One suction cup of a take-out robot hangs on a stainless stem that can give way upward by 4 mm, and this part guides it without letting the cup turn. The stem is a hexagon 6.95 mm across flats. The guide sits in an 11 mm reamed hole through a 6 mm aluminium bracket; taking the bracket's underside as zero, an elbow with a 9 mm hexagon rests on the guide at +10 mm, and a round shoulder of 9.2 mm on the stem meets it at zero when the stroke ends. Round that shoulder sits the stem's spring, 11 mm outside and 9.6 mm inside, which presses up against the guide's lower end. The pull downward is up to 56 N, the push upward 24 N. It runs dry, a stroke every few seconds. Yearly need: 120.

The bush is small and needs an accurate hexagon, so I use free-cutting C360 brass, which turns and broaches cleanly. It is nickel-plated afterwards; its wear against the dry stem is to be tested.

A hexagonal hole of 7 mm across flats, measured after plating, leaves 0.05 mm of play while the bush is loose. The 0.04 mm press fit closes the hole by about 0.02 mm along the shank, so about 0.03 mm is left there and the cup can turn by only about 0.4° either way. Try the stem in each bush once it is pressed in: it must still slide freely. The hole goes right through, which lets the broach pass.

The shank is 11.04 mm for a press fit in the 11 mm hole, with a 0.3 mm chamfer to start it. At the hexagon's corners the wall is still 1.5 mm.

A 13 mm flange, 4 mm thick, lies on top of the bracket. The larger force, the 56 N pull, seats it; the press fit only has to resist 24 N. The flange also gives the elbow a full seat and lengthens the guide from 6 to 10 mm, which reduces tilting of the stem.

CAD program (FreeCAD, mm):

```python
"""Stem bush."""

import math
import FreeCAD as App
import Part
from FreeCAD import Vector

OUTER_TOE_T = 6
BUSH_D = 11
BUSH_FLANGE = 13
BUSH_FLANGE_T = 4
STEM_FLATS = 7


def hexagon(flats):
    points = [Vector(x, y, 0) for x, y in polar(flats / math.cos(math.pi / 6), 6, 0)]
    return Part.Face(Part.makePolygon(points + points[:1]))


def polar(diameter, count=4, start=45):
    """Points on a circle."""
    angles = [math.radians(start + 360 * k / count) for k in range(count)]
    return [(diameter / 2 * math.cos(a), diameter / 2 * math.sin(a)) for a in angles]


toe = Part.makeCone((BUSH_D - 0.56) / 2, (BUSH_D + 0.04) / 2, 0.3)
body = Part.makeCylinder((BUSH_D + 0.04) / 2, OUTER_TOE_T - 0.3, Vector(0, 0, 0.3))
flange = Part.makeCylinder(BUSH_FLANGE / 2, BUSH_FLANGE_T, Vector(0, 0, OUTER_TOE_T))

part = toe.multiFuse([body, flange]).removeSplitter()
part = part.cut(hexagon(STEM_FLATS).extrude(Vector(0, 0, OUTER_TOE_T + BUSH_FLANGE_T)))

result = part.removeSplitter()
Part.show(result)
```
